We need the top of a drone motor's rotor, the piece that joins magnet ring, shaft and propeller and turns at up to 3,200 rpm in rain. Taking z = 0 at the ring's upper rim (87 mm outside, 84.6 inside), the coils reach z = −3.5 out to a radius of 38.5, and a bearing with a wave washer, which wants 0.8 mm of height, ends at z = 3.2. The shaft comes down from above, 12.05 mm where it is gripped and with a 16 mm head resting at z = 10, where the propeller also seats on four M3 screws at (±5.5, ±9.5). It passes on 3 N m, 75 N of lift and 5 N m of rocking, must let cooling air out, and is made 360 times a year.

Everything here runs about one axis, so the cap is turned from 6061 in the main and then milled for its vents.

A spigot 3.5 mm deep centres the magnet ring, with 0.03 mm of play for the bond. The disc's underside lies at z = 4, which gives the wave washer its 0.8 mm. The disc thickens from 1.5 mm near the rim to 2.5 mm at the boss, where the bending is greatest.

The boss is 34 mm across at the top and gives the shaft 6 mm of grip. Its hole is 12 mm, so the shaft is 0.05 mm tight and goes in with the cap warmed. That keeps the rocking from working it loose. Lift pushes the boss up against the shaft's head, so the press fit doesn't carry it.

Twelve slots 3.2 mm high open the skirt above the ring. The ribs between them are still about 4 mm wide at the outside.

The model, in build123d:

```python
"""Motor cap. The magnet ring's upper rim, z = 0 in the brief, is at z = 72 here."""

from build123d import *

def four(x, y):
    return [(x, y), (-x, y), (-x, -y), (x, -y)]


BELL_D = 87
BELL_BORE = 84.6
BELL_Z1 = 72
CAP_SPIGOT_Z, CAP_BORE, CAP_UNDER_Z, CAP_Z, CAP_BOSS_D, CAP_BOSS_Z = 68.5, 81, 76, 78, 34, 82
VENTS, VENT_Z, VENT_H, VENT_CUT_D, VENT_CUT_R = 12, 72.6, 3.2, 25, 51
CAP_HOLE_D = 12
YOKE_HOLES = four(5.5, 9.5)
CUT = Mode.SUBTRACT


def outline(corners, plane=Plane.XY):
    """A polygon of corners (x, y) or (x, y, radius)."""
    with BuildSketch(plane) as sketch:
        with BuildLine():
            Polyline([c[:2] for c in corners], close=True)
        make_face()
        for x, y, r in (c for c in corners if len(c) > 2):
            fillet(sketch.vertices().sort_by_distance((x, y, 0))[0], r)
    return sketch.sketch


def lathe_z(profile):
    """The half section of a piece that is turned about z, from (z, diameter) pairs."""
    return outline([(d / 2, z) for z, d in profile], Plane.XZ)


CAP_SKIRT = [(CAP_SPIGOT_Z, BELL_BORE - 0.7), (CAP_SPIGOT_Z + 0.3, BELL_BORE - 0.03), (BELL_Z1, BELL_BORE - 0.03), (BELL_Z1, BELL_D)]
CAP_TOP = [(CAP_Z - 1.5, BELL_D), (CAP_Z - 0.5, BELL_D - 2), (CAP_Z + 0.5, CAP_BOSS_D + 6), (CAP_BOSS_Z, CAP_BOSS_D)]

with BuildPart() as part:
    revolve(lathe_z([*CAP_SKIRT, *CAP_TOP, (CAP_BOSS_Z, CAP_HOLE_D + 0.6), (CAP_BOSS_Z - 0.3, CAP_HOLE_D), (CAP_UNDER_Z, CAP_HOLE_D), (CAP_UNDER_Z, CAP_BORE), (CAP_SPIGOT_Z, CAP_BORE)]), axis=Axis.Z)
    with BuildSketch(Plane.XY.offset(VENT_Z)):
        with PolarLocations(VENT_CUT_R, VENTS):
            Circle(VENT_CUT_D / 2)
    extrude(amount=VENT_H, mode=CUT)
    with Locations(YOKE_HOLES):
        Hole(3 / 2)

result = part.part
```
